In the steering gear of a pool cleaner, the last wheel must pass its torque on through a coupling that slips before teeth break.

Datum: the wheel's lower face, z upward along the shaft.
- Runs free on a 5 mm shaft.
- Driven by an 11-tooth pinion, module 0.8, profile shift +0.35, axis 23.6 mm away, present up to z = 4.8.
- Drives a hub that lies from z = 2 to 7.6: three sprung arms within 14.4 mm radius, each with a nose reaching 15.7 mm. The nose has a 0.8 mm flat tip and 35° flanks.
- Slips at 0.7 N m when the arms are pulled and at about 0.8 N m when they are pushed. A pushed arm presses its nose outward.
- A 9 mm boss stands on the pinion's axis above z = 5; a fixed plate lies at z = 8.
- Wet, no grease. Quantity: 30,000 a year.

The hub lies largely at the height of the teeth, so the wheel is a cup: a 1.8 mm web with the hub inside. Acetal is moulded with teeth and bore in one half of the tool and the notched recess on the core.

The wheel has 48 teeth with a shift of −0.35 to suit the pinion. They stop at z = 4.8 because the boss above would foul them. From there a plain rim of 17.5 mm radius goes on to z = 7.6 and clears the boss by 1.6 mm. At 0.8 N m the teeth carry 800 ÷ 19.2 = 42 N. Over 4.8 mm of face, with a form factor of 0.3, that is about 36 MPa, roughly half of acetal's yield.

Twelve notches in the recess take the three noses. The flank for a pulled arm matches the nose's 35°. The other rises at only 10°, because a pushed arm wedges itself outward and would lock on a steep one.

The model, in FreeCAD:

```python
"""Output wheel."""

import math
import FreeCAD as App
import Part
from FreeCAD import Vector

WALL = 2.5
PLAY = 0.2
BORE_PLAY = 0.15
SEAT_PLAY = 0.1
MODULE = 0.8
WHEEL_TEETH = 48
SHIFT = 0.35
BACKLASH = 0.25
GEAR_BASE = 16.7
GEAR_STEP = 5
BRIDGE_W = 39.7
SHAFT_D = 5
SLIP_R, SLIP_DEPTH, SLIP_RAMP, SLIP_LAND, SLIP_NOTCHES, SLIP_WEB = 15, 0.7, 35, 0.8, 12, 1.8  # the slip clutch in the output wheel
OVERRUN_RAMP = 10  # the notches' other flank, which the noses climb if the hose is twisted ahead of the train
SLIP_ARM_ANGLE = 75
OUTPUT_W = GEAR_BASE + 3 * GEAR_STEP
SLIP_W = OUTPUT_W + SLIP_WEB + PLAY
SLIP_H = BRIDGE_W - 2 * PLAY - SLIP_W


def slope(length, angle):
    return length * math.tan(math.radians(angle))


def polar(radius, angle, z=0.0):
    return Vector(radius * math.cos(math.radians(angle)), radius * math.sin(math.radians(angle)), z)


def spur(module, teeth, shift=0.0, addendum=1.0, dedendum=1.25):
    """Involute teeth of 20 degrees, the first on +x."""
    pitch, pressure = module * teeth / 2, math.radians(20)
    base, root = pitch * math.cos(pressure), pitch - module * (dedendum - shift)
    tip = pitch + module * (addendum + shift)
    thick = module * (math.pi / 2 + 2 * shift * math.tan(pressure)) - BACKLASH * module / 2

    def involute(r):
        a = math.acos(min(base / r, 1))
        return math.tan(a) - a

    def half(r):
        return math.degrees(thick / (2 * pitch) + involute(pitch) - involute(r))

    low, edges = max(base, root), []
    middle = (low + tip) / 2
    for k in range(teeth):
        here, there = 360 * k / teeth, 360 * (k + 1) / teeth
        if root < low:
            edges.append(Part.LineSegment(polar(root, here - half(low)), polar(low, here - half(low))).toShape())
        edges.append(Part.Arc(*[polar(r, here - half(r)) for r in (low, middle, tip)]).toShape())
        edges.append(Part.LineSegment(polar(tip, here - half(tip)), polar(tip, here + half(tip))).toShape())
        edges.append(Part.Arc(*[polar(r, here + half(r)) for r in (tip, middle, low)]).toShape())
        if root < low:
            edges.append(Part.LineSegment(polar(low, here + half(low)), polar(root, here + half(low))).toShape())
        edges.append(Part.Arc(*[polar(root, a) for a in (here + half(low), (here + there) / 2, there - half(low))]).toShape())
    return Part.Face(Part.Wire(edges))


def slip_outline(z, inset=0.0):
    """The clutch's pocket with its notches. An arm that is pushed presses its nose in, so the flank ahead of the nose is a long shallow arc."""
    tip, land = SLIP_R + SLIP_DEPTH + SEAT_PLAY, SLIP_LAND / 2
    rim, x = SLIP_R - inset, tip - inset

    # the steep flank, as a line at a distance from the axis along its normal
    normal_angle = 180 - SLIP_RAMP
    normal = polar(1, normal_angle)
    distance = normal.dot(Vector(tip, -land, 0)) + inset
    ramp_angle = normal_angle - math.degrees(math.acos(distance / rim))
    ramp_end = Vector(x, (distance - normal.x * x) / normal.y, z)
    ramp_angle = (ramp_angle + 180) % 360 - 180

    # the shallow flank
    flank = [Vector(tip, land, 0)]
    flank += [polar(tip - slope(along, OVERRUN_RAMP), math.degrees((land + along) / tip)) for along in (3, 6)]
    circle = Part.Arc(*flank).toShape().Curve
    radius, centre = circle.Radius - inset, Vector(circle.Center.x, circle.Center.y, z)
    flank_start = Vector(x, centre.y + math.sqrt(radius ** 2 - (x - centre.x) ** 2), z)
    off = math.hypot(centre.x, centre.y)
    flank_angle = math.degrees(
        math.atan2(centre.y, centre.x) + math.acos((rim ** 2 + off ** 2 - radius ** 2) / (2 * rim * off))
    )
    flank_end = polar(rim, flank_angle, z)
    outward = (flank_start + flank_end) * 0.5 - centre
    flank_middle = centre + outward * (radius / outward.Length)

    pitch = 360 / SLIP_NOTCHES
    points = [
        polar(rim, ramp_angle, z),
        ramp_end,
        flank_start,
        flank_middle,
        flank_end,
        polar(rim, (flank_angle + ramp_angle + pitch) / 2, z),
        polar(rim, ramp_angle + pitch, z),
    ]
    edges = []
    for k in range(SLIP_NOTCHES):
        turn = App.Rotation(Vector(0, 0, 1), SLIP_ARM_ANGLE + k * pitch)
        p = [turn.multVec(point) for point in points]
        edges += [
            Part.LineSegment(p[0], p[1]).toShape(),
            Part.LineSegment(p[1], p[2]).toShape(),
            Part.Arc(p[2], p[3], p[4]).toShape(),
            Part.Arc(p[4], p[5], p[6]).toShape(),
        ]
    return Part.Wire(edges)


def make_output_wheel():
    """Free on the cross shaft; it drives the slip hub by the notches in its rim"""
    face, top = GEAR_STEP - PLAY, SLIP_W + SLIP_H - OUTPUT_W
    part = spur(MODULE, WHEEL_TEETH, -SHIFT).extrude(Vector(0, 0, face))
    rim = Part.makeCylinder(SLIP_R + WALL, top - face, Vector(0, 0, face))
    part = part.fuse(rim).removeSplitter()
    pocket = Part.makeLoft([slip_outline(SLIP_WEB, slope(top - SLIP_WEB, 0.55)), slip_outline(top)], True, True)
    part = part.cut(pocket)
    return part.cut(Part.makeCylinder((SHAFT_D + BORE_PLAY) / 2, top))


result = make_output_wheel()
Part.show(result)
```
